Each of a rover's two drives hangs its motor under the body, in spray and grit, and needs a closed cover. 200 a year.

Datum: the motor's axis and the gear case's joint face. The motor stack ends 112 mm from that face. Its largest corners reach a radius of 38 mm, about 38 to 51 mm along; a lug near the tail reaches 37.

On the case are a spigot of 41.7 mm radius, 2 high; an O-ring 87 × 1.5 in a groove; and three M4 threads at 53 mm radius, 120 degrees apart, the first pointing 37 degrees above straight ahead.

Four 4 mm leads with plugs on run along the motor, 31 mm off its axis. They leave at the joint, opposite the first screw, through a slit rubber block that is 26.5 wide, 11 along the axis and 14 deep when free. It lies on the case's joint face, which reaches 63 mm from the axis there. They must not be threaded through a hole.

A floor lies 47.4 mm above the axis, a wall 56 mm ahead (54.5 mm from 30 mm above the axis upward), and the other drive's half begins 145 mm from the joint.

A round cup fits the stack, and 200 a year justify a plain two-plate mould. ASA stands sun and rain without paint.

The cup is 117 mm deep with a 3 mm wall, which leaves 2 mm behind the stack. Its bore is 42 mm in radius at the mouth, so the spigot centres it, and tapers by 1 degree for release. It still clears the motor's corners by about 3 mm.

The leads decide the rest. A side hole would need a slide in the tool, and the plugs would have to go through it. Instead a slot opens at the mouth and comes down over the rubber block, with 1.5 mm lips to keep the block in. Its pocket is 26 wide and 10 along the axis, so it squeezes the block by 0.5 and 1 mm. Everything pulls one way.

A flange of 46.5 mm radius covers the O-ring and passes under the floor. Three ears, 4 mm thick, take the screws. Their holes are 6.46 mm, without draft, to grip headed brass sleeves that carry the screws' force, since plastic would creep under it.

The model, in build123d:

```python
"""Motor cover. A closed cup over gearbox, motor, brake and encoder. The motor's axis is z, the cup reaches toward -z, and x points to the first screw, 37 degrees above straight ahead. Its mouth lies at z = 0; there an open slot comes down over the leads' seal, so that nothing is threaded."""

import math
from build123d import *

CASE_R = 33
GRIPPED = 0.04
COVER_R, COVER_L, COVER_WALL, COVER_END_R, DRAFT = 45, 117, 3, 14, 1
FLANGE_R = 46.5
EAR_R = 53
EAR_D = 14
EAR_T = 4
EAR_STEP = 120
EAR_BLEND = 5.5
LIMITER_D = 6.5
LEAD_SEAL = (14, 26, 10)
LEAD_SEAL_LIP = 1.5
LEAD_BOSS_WALL = 3
LEAD_BOSS_DRAFT = 3


def polar(r, degrees, centre=(0, 0)):
    return centre[0] + r * math.cos(math.radians(degrees)), centre[1] + r * math.sin(math.radians(degrees))


EARS = [polar(EAR_R, EAR_STEP * k) for k in range(3)]


def outline(points, radius=0, plane=Plane.XY):
    """A polygon, with all its corners rounded."""
    with BuildSketch(plane) as sketch:
        with BuildLine():
            Polyline(*points, close=True)
        make_face()
        if radius:
            fillet(sketch.vertices(), radius)
    return sketch.sketch


def oblong(x0, x1, y0, y1, radius=0, plane=Plane.XY):
    return outline([(x0, y0), (x1, y0), (x1, y1), (x0, y1)], radius, plane)


def eared_flange(z, x=0):
    """The flange at the joint, with its three ears, round an axis at x. Here x is 0, and the smaller circle at the origin lies wholly inside the flange."""
    with BuildSketch(Plane.XY.offset(z)) as sketch:
        Circle(CASE_R)
        with Locations((x, 0)):
            Circle(FLANGE_R)
            with PolarLocations(EAR_R - EAR_D / 2, len(EARS)):
                SlotCenterToCenter(EAR_D, EAR_D)
        offset(amount=EAR_BLEND)
        offset(amount=-EAR_BLEND)
    return sketch.sketch


def cover_body(inset):
    """The motor cover's drafted cup, that far inside its skin."""
    r, length = COVER_R - inset, COVER_L - inset
    with BuildPart() as body:
        with BuildSketch(Plane.XZ) as profile:
            add(outline([(0, 0), (0, -length), (r - length * math.tan(math.radians(DRAFT)), -length), (r, 0)]))
            fillet(profile.vertices().group_by(Axis.Y)[0].sort_by(Axis.X)[-1], COVER_END_R - inset)
        revolve()
    return body.part


def ear_holes():
    """Without draft: they grip the sleeves' knurls."""
    with BuildPart() as holes:
        with Locations(*EARS):
            Cylinder((LIMITER_D - GRIPPED) / 2, EAR_T, align=(Align.CENTER, Align.CENTER, Align.MAX))
    return holes.part


def from_mouth(plan, depth, draft):
    """A drafted block that reaches from the cover's mouth along its side."""
    with BuildPart() as block:
        extrude(Plane.XY.reverse() * plan, depth, taper=draft)
    return block.part


def lead_boss():
    length, width, high = LEAD_SEAL
    half = width / 2 + LEAD_BOSS_WALL
    return from_mouth(oblong(COVER_WALL - COVER_R - length - LEAD_BOSS_WALL, 0, -half, half, LEAD_BOSS_WALL), high + LEAD_BOSS_WALL, LEAD_BOSS_DRAFT)


def lead_slot():
    """The seal's pocket, and the way out between its lips."""
    length, width, high = LEAD_SEAL
    end, half = COVER_WALL - COVER_R - length, width / 2 - LEAD_SEAL_LIP
    return from_mouth(oblong(end, 0, -width / 2, width / 2), high, DRAFT) + (from_mouth(oblong(end - 2 * LEAD_BOSS_WALL, 0, -half, half), high - LEAD_SEAL_LIP, DRAFT) & lead_boss())


with BuildPart() as cover:
    add(cover_body(0))
    extrude(eared_flange(0), -EAR_T, taper=DRAFT)
    fillet(cover.faces().filter_by(Plane.XY).sort_by(Axis.Z)[1].inner_wires()[0].edges(), COVER_WALL / 3)
    add(lead_boss())
    add([cover_body(COVER_WALL), ear_holes(), lead_slot()], mode=Mode.SUBTRACT)

result = cover.part
```
